The flight controller of a quadcopter has to float on rubber so that rotor vibration does not upset its sensors. Your part is what it sits on.

Four damper balls stand on a deck below, on a rectangle of 62 mm across by 66 mm lengthwise. Each ball is 11.5 mm in diameter and ends in a neck of 6 mm with a groove for 2 mm of material. The controller is a flat-bottomed case, 50 x 82 mm and 40 g, centred between the balls and stuck down with double-sided tape. A buzzer on the same deck begins 44 mm from the centre lengthwise; keep clear of it. The space is dry and shaded under a cover. Keep the part light. 100 a year.

With 40 g to carry, strength decides nothing. The damper grooves fix the thickness at 2 mm, so weight depends on the material and the outline. Phenolic laminate is about half as heavy as aluminium, stays flat and is routed from sheet without a tool to pay for.

The middle is 50 mm wide, as wide as the controller, and gives the tape its full width. The balls stand further out, at 31 mm from the centre line, so two rounded bars 12 mm wide reach across to them at y = ±33. That leaves 3 mm of laminate round each 6 mm hole. The bars end at y = ±39, 5 mm short of the buzzer, and the controller's ends overhang them by 2 mm.

A 26 x 40 mm window in the middle saves weight and leaves a 12 mm border on each long side for the tape. The inner corners have 3 mm radii, so that a crack does not start where the bars join.

CAD program (build123d, mm):

```python
"""Controller plate."""

from build123d import *

PLATE_T = 2
DAMPER_NECK = 6
PILOT_SIZE, PILOT_DAMPERS = (50, 82, 16), (62, 66)
CUT = Mode.SUBTRACT


def holes(d, places):
    with Locations(*places):
        Circle(d / 2, mode=CUT)


def grid(size, middle=(0, 0)):
    return [(middle[0] + sx * size[0] / 2, middle[1] + sy * size[1] / 2) for sy in (-1, 1) for sx in (-1, 1)]


with BuildPart() as plate:
    with BuildSketch() as outline:
        Rectangle(PILOT_SIZE[0], PILOT_DAMPERS[1])
        with GridLocations(0, PILOT_DAMPERS[1], 1, 2):
            SlotCenterToCenter(PILOT_DAMPERS[0], 12)
        fillet([v for v in outline.vertices() if abs(abs(v.X) - PILOT_SIZE[0] / 2) < 0.1], 3)
        holes(DAMPER_NECK, grid(PILOT_DAMPERS))
        RectangleRounded(26, 40, 6, mode=CUT)
    extrude(amount=PLATE_T)

result = plate.part
```
